This rod lifts a capacitor's electrode by 46 mm, brings cooling water down to it and keeps the drive screw dry. Heights are from its foot, at the lowest position.

- Foot: brazed 8 mm deep in a 24 mm copper socket
- Emergency stop: a fixed ledge with a 25 mm hole, its top at 72, must catch the rod if it drops 1 mm too far
- Guides: 28 mm bushes at 121 to 133 and 259 to 272; the upper one holds a sliding O-ring, fitted over the rod's top
- Water enters the rod between the bushes and leaves between 8 and 22, which stays below the ledge at full lift, through at least 60 mm²
- Top: a nut's flange sits at 274, held by four M3 screws on a 22 mm circle. Its body is 15.95 mm across and 20 mm long
- The 10 mm screw reaches down to 251 and does not rise with the rod
- Pull: 1,600 N

Water and a greased screw have to share one rod, so it is bored from both ends and left solid between. 316L resists the water and can be brazed once its foot is nickelled. It is turned, drilled, then ground and polished where it slides.

The stem is 23.95 mm and fits the socket. At 73 mm it steps up to 27.96 mm, and this shoulder is the emergency stop. Raised by 46 mm, it still stays 2 mm below the lower bush.

The 14 mm water bore ends at 145 mm. Cross holes of 8 mm at 14 and 139 mm each open 100 mm², and the upper one stays above the lower bush. The 16 mm dry bore is 72 mm deep, so 3 mm remains under the screw at full lift.

The weakest section, at the lower cross hole, is 214 mm² and sees 7.5 MPa. A 1.5 mm ramp at the top protects the O-ring.

The model, in CadQuery:

```python
"""Sleeve. Water runs down its lower bore; the lead screw stays dry in the upper one."""

import cadquery as cq

SLIP = 0.05
RUN = 0.04
BREAK = 0.5
FINE_BREAK = 0.3
LEAD_IN, LEAD_IN_DROP = 1.5, 0.5  # ramp for an O-ring, long and deep
M3 = (3, 0.5, 2.5, 7, 9)
CERAMIC_H = 117
CERAMIC_Z = 41
CAN_H = 77
WELD_RING_H = 9
CAN_Z = CERAMIC_Z + CERAMIC_H
TERMINAL_H = 19
UPPER_Z = CAN_Z + CAN_H - WELD_RING_H
TOP_Z = UPPER_Z + TERMINAL_H
MOVING_Z = 43
SOCKET_FLOOR = 4
PLUG_H = 10
BUSH_H = 13
BUSH_SEAT = 71
WASHER_T = 2
CHAMBER_Z = TOP_Z - PLUG_H
BUSH_Z = CHAMBER_Z + BUSH_SEAT
TUBE_DOWN = 120
REST_H = 4
OVERRUN = 1
SHOULDER_LOW = REST_H + OVERRUN - TUBE_DOWN
SLEEVE_Z, NUT_Z = MOVING_Z + SOCKET_FLOOR, BUSH_Z + BUSH_H + WASHER_T
SLEEVE_D, SLEEVE_H, STEM_D, STEM_H = 28, NUT_Z - SLEEVE_Z, 24, CHAMBER_Z + SHOULDER_LOW - SLEEVE_Z
WATER_BORE, WATER_DEEP, CROSS_D, CROSS_HS, DRY_BORE, DRY_DEEP = 14, 145, 8, (14, 139), 16, 72
NUT_PCD = 22
NUT_SCREWS = 4

d, stem = SLEEVE_D - RUN, STEM_D - SLIP

# Half section: up the outside, then down through the two bores
body = (
    cq.Workplane("XZ")
    .polyline([
        (WATER_BORE / 2, 0),
        (stem / 2 - BREAK, 0),
        (stem / 2, BREAK),
        (stem / 2, STEM_H),
        (d / 2 - FINE_BREAK, STEM_H),
        (d / 2, STEM_H + FINE_BREAK),
        (d / 2, SLEEVE_H - LEAD_IN),
        (d / 2 - LEAD_IN_DROP, SLEEVE_H),
        (DRY_BORE / 2 + FINE_BREAK, SLEEVE_H),
        (DRY_BORE / 2, SLEEVE_H - FINE_BREAK),
        (DRY_BORE / 2, SLEEVE_H - DRY_DEEP),
        (0, SLEEVE_H - DRY_DEEP),
        (0, WATER_DEEP),
        (WATER_BORE / 2, WATER_DEEP),
    ])
    .close()
    .revolve(360, (0, 0, 0), (0, 1, 0))
)

cross_holes = (
    cq.Workplane("XZ")
    .pushPoints([(0, z) for z in CROSS_HS])
    .circle(CROSS_D / 2)
    .extrude(SLEEVE_D, both=True)
)
body = body.cut(cross_holes)

# Tapped holes for the nut
thread_d, _, drill, depth, drilled = M3
result = (
    body.copyWorkplane(cq.Workplane("XY", origin=(0, 0, SLEEVE_H)))
    .polarArray(NUT_PCD / 2, 0, 360, NUT_SCREWS)
    .cboreHole(drill, thread_d, depth, drilled)
)
```
